Should the print unit of a wall printer overrun, a stop near each end of the mast must catch it on a rubber buffer, 15 mm across with an M4 stud 6 mm long. The same stop tells an inductive limit switch that the end is near. The mast's wall is 7 mm thick here and can be tapped along the centre line between the belt's two strands, whose teeth run 13 mm either side of that line. The buffer's axis lies on the line, 8.5 mm above the mast's face. The switch passes 18 mm above the same face and senses steel within 5 mm. The unit weighs 3.2 kg and arrives at 500 mm/s with its motor still pulling; reckon with 400 N on the buffer. At two per machine, 400 are needed a year.

The switch wants steel close by, and the belt leaves 26 mm of width. A 16 mm square bar answers both: it stays 5 mm clear of each strand and comes within 2 mm of the switch. Sawn S235 needs little more than drilling.

The block is 36 mm long. Two M4 screws stand 20 and 30 mm behind the buffer's end, one behind the other because the room is narrow. A blow of 400 N at 8.5 mm tries to tip the block over its far edge. If the front screw held it alone, 16 mm from that edge, it would carry 400 x 8.5 / 16 = 213 N, little for an M4.

Counterbores 6.5 mm deep sink the screw heads below the top, so nothing can catch the switch. The buffer's thread is 7 mm deep, 1 mm more than its stud. Blackening is enough indoors.

The part in CadQuery (millimetres):

```python
"""Lift stop."""

from math import radians, tan
import cadquery as cq

PITCH = {3: 0.5, 4: 0.7, 5: 0.8, 6: 1, 8: 1.25}
CLEAR = {3: 3.4, 4: 4.5, 5: 5.5, 6: 6.6}
BUFFER_STUD = 6
LIFT_STOP_W, LIFT_STOP_L, LIFT_STOP_GRIP, LIFT_BUFFER_H = 16, 36, 9.5, 8.5
LIFT_STOP_HOLES = [(-30, 0), (-20, 0)]


def blind_thread(size, depth):
    """A tapped hole, drilled three pitches deeper."""
    drill = (size - PITCH[size]) / 2
    bottom = depth + 3 * PITCH[size]
    point = drill / tan(radians(59))
    return (
        cq.Workplane("XZ")
        .polyline([(0, 0), (0, size / 2), (-depth, size / 2), (-depth, drill), (-bottom, drill), (-bottom - point, 0)])
        .close()
        .revolve(360, (0, 0), (1, 0))
    )


stop = (
    cq.Workplane("XY", origin=(-LIFT_STOP_L, 0, 0))
    .box(LIFT_STOP_L, LIFT_STOP_W, LIFT_STOP_W, centered=(False, True, False))
    .faces(">Z")
    .workplane(origin=(0, 0, 0))
    .pushPoints(LIFT_STOP_HOLES)
    .cboreHole(CLEAR[4], 8, LIFT_STOP_W - LIFT_STOP_GRIP)
    .cut(blind_thread(4, BUFFER_STUD + 1).translate((0, 0, LIFT_BUFFER_H)))
)

result = stop
```
